We need the piece that hangs a patrol robot's cross axle under its belly plate, two per robot and 160 a year. Take the axle's centre as datum. The belly plate is 8 mm thick and its underside lies 41 mm above; a battery slides on top of it, so nothing may stand proud there. The axle is 25 mm in diameter where you hold it. It has a 32 mm shoulder facing outward, 49 mm from the robot's middle, and a wheel arm's hub turns from 68 mm outward. A ring of 31 mm outside diameter will fill whatever space you leave before the hub, and a nut clamps the whole stack against the shoulder. Worst case, the laden robot stands on one side's wheels: one hanger is pushed up with 7.4 kN and the other pulled down with 4.9 kN. Expect rain and road salt.

The load is mostly straight up or down, so a flat plate on edge does the job: 15 mm 6061, laser-cut with 1 mm to spare on top, which is then milled square to the faces, with the bore reamed to 25 F7 and the whole anodised. As cut, the top could lean by 0.2 mm across its 15 mm and tilt the two bores out of line. F7 is 0.020 to 0.041 mm over size; a film of 0.015 mm closes the bore by about as much, and the axle still slides in. The plate fills 49 to 64 mm and leaves 4 mm for the ring. At 7.4 kN the bore bears with 7,400 / (25 x 15) = 20 MPa.

The top is 80 mm long, to spread three M6 threads 30 mm apart. Countersunk screws come down through the belly plate and leave its top flat. The 4.9 kN pull gives each about 1.6 kN. The threads are 19 mm deep, and the middle hole still ends 5 mm above the bore.

Below the threads the plate tapers, because only the bore has to be surrounded; 10.5 mm remains under it.

CAD program (FreeCAD, mm):

```python
"""Axle hanger. The origin is on the axle's centreline, in the middle of the plate's thickness, 56.5 mm from the robot's middle; Z is up.
ROCKER_Z (the axle), BASE_Z and FLOOR_Z (the belly plate's two faces) are heights above the ground."""

import math
import FreeCAD as App
import Part
from FreeCAD import Vector

Y = Vector(0, 1, 0)
Z = Vector(0, 0, 1)
ROCKER_Z = 224
HANGER_T = 15
BASE_Z = 265
BASE_T = 8
FLOOR_Z = BASE_Z + BASE_T
PITCH = {3: 0.5, 4: 0.7, 5: 0.8, 6: 1.0, 8: 1.25, 10: 1.5}


def tan(angle):
    return math.tan(math.radians(angle))


def across(corners, y0, y1):
    """Extrudes a polygon of (x, z) or (x, z, corner radius)."""
    points = [Vector(c[0], y0, c[1]) for c in corners]
    solid = Part.Face(Part.makePolygon(points + points[:1])).extrude(Y * (y1 - y0))
    for x, z, radius in (c for c in corners if len(c) > 2):
        middle = Vector(x, (y0 + y1) / 2, z)
        solid = solid.makeFillet(radius, [e for e in solid.Edges if e.CenterOfMass.distanceToPoint(middle) < 0.01])
    return solid


def blind_thread(start, d, depth):
    """The cutter for a tapped hole that goes down from start."""
    core, drilled = d - PITCH[d], depth + 3 * PITCH[d]
    profile = [(0, 0), (d, 0), (d, depth), (core, depth), (core, drilled), (0, drilled + core / 2 / tan(59))]
    points = [start + Vector(diameter / 2, 0, -z) for diameter, z in profile]
    return Part.Face(Part.makePolygon(points + points[:1])).revolve(start, Z, 360)


HANGER_SCREWS = [Vector(x, 0, FLOOR_Z - ROCKER_Z) for x in (-30, 0, 30)]
SCREW_D = 6
SCREW_LENGTH = 25

top = BASE_Z - ROCKER_Z
part = across([(-40, top), (-40, 12, 10), (-18, -23, 16), (18, -23, 16), (40, 12, 10), (40, top)], -HANGER_T / 2, HANGER_T / 2)
part = part.cut(Part.makeCylinder(25 / 2, HANGER_T, Vector(0, -HANGER_T / 2, 0), Y))
for seat in HANGER_SCREWS:
    part = part.cut(blind_thread(seat - Z * BASE_T, SCREW_D, SCREW_LENGTH - BASE_T + 2))

result = part
Part.show(result)
```
